Wire wound round a steel stator tooth needs an insulating turn at the tooth's rear end, and a place to end. The tooth is 3 mm wide between flats 11 and 15.5 mm from the motor's axis, with a 1 mm hole at 16.2; slot film stands 1.5 mm past its end face. The coil, 64 turns of 0.33 mm wire, builds up 2.4 mm at the outer flat. Two pins, 0.6 x 5 mm, stand at 16.1 mm from the axis, 2 mm to each side, with tips 7.4 mm above the end face. They pass a ring-shaped circuit board, radii 10.6 to 17.25 mm, whose underside lies 5 mm above that face. Neighbouring teeth, twelve to the ring, slide past endwise on dovetails at a radius of 17.1 mm, whose sockets begin 3.5 mm from a tooth's middle. The piece must stay clear of the rotor's bore, 10.25 mm in radius, and inside a housing bored to a radius of 17.65 mm. The winding reaches 120 °C, and 600,000 are needed a year.

The piece must insulate, guide the wire under tension and hold two soldered pins, so it is moulded in glass-filled, flame-retardant PBT round the pins.

A saddle as wide as the tooth rises 2 mm, with 0.5 mm radii where the wire turns. It stands above the film's edge, so the film can lap it.

Two cheeks keep the coil in place. The outer one is 4.4 mm high: the saddle's 2 mm and the coil's 2.4 fill it. It stays 0.6 mm below the board, which leaves room for the 0.33 mm wire wrapped round the pins. The pins are sunk 2 mm into it. The inner cheek is 5 mm high and carries the board.

The outer cheek is only 6.6 mm wide, so the dovetail's socket beside it stays open for the next tooth. A 0.9 mm peg, 1 mm long, locates the piece in the tooth's hole. The cheeks taper by 0.6° to leave the mould.

CAD program (build123d, mm):

```python
"""Rear insulator. Moulded over two terminal pins; its inner cheek carries the connection board."""

from math import radians, sqrt, tan
from build123d import *

TOOTH_W = 3
TIP_X = 11
YOKE_X = 15.5
STACK_HOLE_X, STACK_HOLE_D = 16.2, 1
LINER_PROUD = 1.5
SADDLE_R = 0.5
SADDLE_H = LINER_PROUD + SADDLE_R
INNER_CHEEK_R, INNER_CHEEK_W, OUTER_CHEEK_H, CHEEK_DRAFT = 10.3, 5.1, 4.4, 0.6
OUTER_CHEEK_W = 6.6  # leaves the dovetail's socket open at both ends, for the next segment to slide in
REAR_CHEEKS = (5, 17.1)
PIN_D = 0.6
PIN_SUNK = 2
PIN_X = 16.1
PIN_Y = 2


def slope(angle, length):
    return length * tan(radians(angle))


def cheek_outline(flat_x, radius, width, inset=0):
    """A cheek of an insulator: flat toward the coil, round about the axis on its other side."""
    inward = inset if radius > flat_x else -inset
    flat_x, radius, half = flat_x + inward, radius - inward, width / 2 - inset
    corner_x = sqrt(radius**2 - half**2)
    with BuildSketch() as cheek:
        with BuildLine():
            Polyline((corner_x, half), (flat_x, half), (flat_x, -half), (corner_x, -half))
            ThreePointArc((corner_x, -half), (radius, 0), (corner_x, half))
        make_face()
        fillet(cheek.vertices(), 0.25)
    return cheek.sketch


def cheeks(sizes):
    """Flat face, radius, width and height of the inner and the outer cheek."""
    return (TIP_X, INNER_CHEEK_R, INNER_CHEEK_W, sizes[0]), (YOKE_X, sizes[1], OUTER_CHEEK_W, OUTER_CHEEK_H)


def insulator(sizes):
    """A saddle between two cheeks. It carries the slot's faces on past the tooth's end, and the liners lap it there."""
    with BuildPart() as body:
        with BuildSketch(Plane.YZ.offset(TIP_X - 0.1)) as saddle:
            Rectangle(TOOTH_W, SADDLE_H, align=(Align.CENTER, Align.MIN))
            fillet(saddle.vertices().group_by(Axis.Y)[-1], SADDLE_R)
        extrude(amount=YOKE_X - TIP_X + 0.2)
        for *outline, high in cheeks(sizes):
            loft([cheek_outline(*outline), Pos(0, 0, high) * cheek_outline(*outline, slope(CHEEK_DRAFT, high))])
        with Locations((STACK_HOLE_X, 0)):
            Cylinder(STACK_HOLE_D / 2 - 0.05, 1, align=(Align.CENTER, Align.CENTER, Align.MAX))
    return body.part


with BuildPart() as body:
    add(insulator(REAR_CHEEKS))
    with Locations(*[(PIN_X, side * PIN_Y, OUTER_CHEEK_H) for side in (1, -1)]):
        Hole(PIN_D / 2, PIN_SUNK)

result = body.part
```
